To prime a solvent pump, the user opens a small valve by hand and lets air out to waste. This is its body; 120 a year.

z runs forward from the panel it stands on. Lines from two pump heads arrive from left and right and leave upward together, always open to each other, at up to 25 bar. The valve opens them to a drain that leaves downward. All four take 1/4-28 flat-bottom fittings, 8 mm deep, for 1/16 inch tube.

The knob has an M10 × 1 thread from z 20 to 30 and a flat 4.6 mm tip that shuts at z 9. Its O-ring, at z 13 to 15 when shut, needs an 8 mm bore and must still seal after one turn. M3 × 8 screws come through the 2 mm panel at (-8, -8) and (8, 8) from the axis. A plate on the panel begins 17 mm below the axis. Liquids: DMF, piperidine.

Four radial ports round one bore suit a turned body. It is PPS-GF40 rod, which resists the solvents, then drilled and tapped.

Ports 8 mm deep from opposite sides, with a 16 mm core between their floors, make the body 32 mm across. That clears the plate below by 1 mm. It is 30 mm high, so the knob's thread is fully covered.

The pump lines enter at z 5.5 and the outlet leaves at z 7.5, all under the seat, joined by a 2 mm hole on the axis. With the knob shut, 25 bar on that hole lifts it with only 8 N, so finger force holds it. The drain enters the 8 mm bore at z 11, between seat and O-ring.

The smooth bore runs on to z 16.4. One turn moves the O-ring 1 mm, to z 16, and it still seals. Two M3 holes, tapped 6.8 deep in the back, take the screws.

CAD program (CadQuery, mm):

```python
"""Purge body. Both heads' lines meet under the seat and leave upward; the drain below is piped to waste."""

import cadquery as cq

UP = (0, 0, 1)
DOWN = (0, 0, -1)
PORT_D, PORT_PITCH, PORT_DEPTH, PASSAGE = 6.35, 0.907, 8, 1.5  # 1/4-28 UNF flat-bottom ports
PURGE_D = 32
PURGE_HIGH = 30
PURGE_SEAT = 9


def core(d, pitch):
    return round((d - pitch) * 20 + 0.01) / 20


def drill(d, depth, spot, along):
    """The cutter of one round hole, from its spot on the surface inward."""
    return cq.Workplane(cq.Plane(origin=spot, normal=along)).circle(d / 2).extrude(depth)


def tapped(d, depth, spot, along, pitch, floor=0):
    """The cutter of a blind thread, which has its core hole run on."""
    return drill(d, depth, spot, along).union(drill(core(d, pitch), depth + 2 * pitch + floor, spot, along))


PURGE_SCREWS = [(-8, -8), (8, 8)]
PURGE_THREAD, PURGE_PITCH, PURGE_THREAD_DEPTH = 10, 1, 10.5
PURGE_BORE = 8
PURGE_FLOW_Z = 5.5
PURGE_OUT_Z = 7.5
PURGE_DRAIN_Z = 11
PURGE_CORE = (core(PURGE_THREAD, PURGE_PITCH) / 2, PURGE_HIGH - PURGE_THREAD_DEPTH - 2 * PURGE_PITCH - 0.2)
PURGE_BODY = [
    (0, 0), (PURGE_D / 2 - 0.3, 0), (PURGE_D / 2, 0.3), (PURGE_D / 2, PURGE_HIGH - 1.5), (PURGE_D / 2 - 1.5, PURGE_HIGH),
    (PURGE_THREAD / 2, PURGE_HIGH), (PURGE_THREAD / 2, PURGE_HIGH - PURGE_THREAD_DEPTH),
    (PURGE_CORE[0], PURGE_HIGH - PURGE_THREAD_DEPTH), PURGE_CORE,
    (PURGE_BORE / 2, PURGE_CORE[1] - 0.9), (PURGE_BORE / 2, PURGE_SEAT), (0, PURGE_SEAT),
]
PURGE_PORTS = {"left": ((-1, 0), PURGE_FLOW_Z), "right": ((1, 0), PURGE_FLOW_Z), "out": ((0, 1), PURGE_OUT_Z), "drain": ((0, -1), PURGE_DRAIN_Z)}

body = cq.Workplane("XZ").polyline(PURGE_BODY).close().revolve(360, (0, 0, 0), (0, 1, 0))
body = body.cut(drill(2, PURGE_HIGH - PURGE_FLOW_Z + 0.5, (0, 0, PURGE_HIGH), DOWN))

for x, y in PURGE_SCREWS:
    body = body.cut(tapped(3, 6.8, (x, y, 0), UP, 0.5))

for (x, y), z in PURGE_PORTS.values():
    spot, along = (x * PURGE_D / 2, y * PURGE_D / 2, z), (-x, -y, 0)
    body = body.cut(tapped(PORT_D, PORT_DEPTH - 2, spot, along, PORT_PITCH, floor=0.2))
    body = body.cut(drill(PASSAGE, PURGE_D / 2 - 0.5, spot, along))

result = body
```
